Round blocks, 32 mm across and 20 high, ride along a 38 mm belt and must halt exactly where a gripper takes them. Datum: the middle of the halted block, 1.3 mm above the belt; blocks arrive from +x.
- The block must settle in the same place every time, along and across the belt. The one behind it should stay in line.
- Once no other block waits behind it, two gripper fingers come down on the block's +x and -x sides. Each is 14 wide and reaches 26.5 from the middle; the tips may come down to z 4.
- An M6 sensor looks across from the front at x -5; its barrel's lower edge is at z 10. Its inner nut, 10 across flats, lies at y -20 to -17.6 and reaches down to z 8 with a flat, or z 7.2 with a corner.
- A bracket stands at y -20, with M3 screws at x -46 and -36, z 3.5.
- The belt slips under waiting blocks: a few newtons.
- One per conveyor, 100 a year.

A flat plate just above the belt can do all of this with its outline, so I mill it from 6061 plate, 7 thick. That leaves 3 mm of air under the sensor's barrel and a clear view of the block. The sensor's inner nut clears the plate by 1 mm with a flat turned down, but by only 0.2 with a corner, so it is tightened flat down.

The stop itself is a 90 degree V. A 32 mm block touches both flanks at 45 degrees and so is centred both ways by the belt's own drag.

Behind the V a notch, 19 wide, runs back to x -31. It gives the far finger 2.5 mm on each side and 4.5 at its back. The near finger comes down between the cheeks.

The cheeks stand 33 apart and run forward to x 54, past the far edge of a second block at x 48. They leave 0.5 mm a side, and their mouths flare by 2 mm over the last 16, so an arriving block doesn't catch.

Two M3 threads, 10 deep, enter from the front edge and pass behind the notch. Inner corners have 3.5 mm radii for the cutter.

The model, in build123d:

```python
"""End stop."""

from functools import cache
from math import pi, sin
from build123d import *

FRONT = (0, -1, 0)
BELOW = (Align.CENTER, Align.CENTER, Align.MAX)
PITCH = {3: 0.5, 4: 0.7, 5: 0.8, 6: 1, 8: 1.25}
TAP_DRILL = {3: 2.5, 4: 3.3, 5: 4.2, 6: 5, 8: 6.8}
SMALL = 20
END_STOP_T = 7
END_STOP_XS, END_STOP_SCREW_XS, STOP_NOTCH, CHEEK_GAP, CHEEK_FLARE = (-51, 54), (-46, -36), (31, 19), 33, (16, 2)  # from the block's middle
WORK_D = 32  # the round blocks that it halts


def on(normal, points, x_dir=None):
    return [Location(Plane(point, x_dir=x_dir, z_dir=normal)) for point in points]


def hole(normal, points, d, depth, lead_in=0):
    with Locations(*on(normal, points)):
        Cylinder(d / 2, depth, align=BELOW, mode=Mode.SUBTRACT)
        if lead_in:
            Cone(d / 2, d / 2 + lead_in, lead_in, align=BELOW, mode=Mode.SUBTRACT)


def tapped_blind(normal, points, m, depth):
    hole(normal, points, m, depth)
    hole(normal, points, TAP_DRILL[m], depth + 3 * PITCH[m])


@cache
def make_end_stop():
    """Origin under the middle of the block that lies in its V. The cheeks keep the next block in line; the notch clears the finger."""
    (back, mouth), (deep, notch), cheek, root = END_STOP_XS, STOP_NOTCH, CHEEK_GAP / 2, WORK_D / 2 / sin(pi / 4)
    hollows = [(cheek - root, cheek), (-deep, notch / 2)]
    half = [(back, SMALL), (mouth, SMALL), (mouth, cheek + CHEEK_FLARE[1]), (mouth - CHEEK_FLARE[0], cheek), hollows[0], (notch / 2 - root, notch / 2), hollows[1]]
    with BuildPart() as stop:
        with BuildSketch() as outline:
            Polygon(*[(x, -y) for x, y in half], *half[::-1], align=None)
            fillet([corner for corner in outline.vertices() if any(abs(corner.X - x) < 0.01 for x, _ in hollows)], 3.5)
        extrude(amount=END_STOP_T)
        tapped_blind(FRONT, [(x, -SMALL, END_STOP_T / 2) for x in END_STOP_SCREW_XS], 3, 10)
    return stop.part


result = make_end_stop()
```
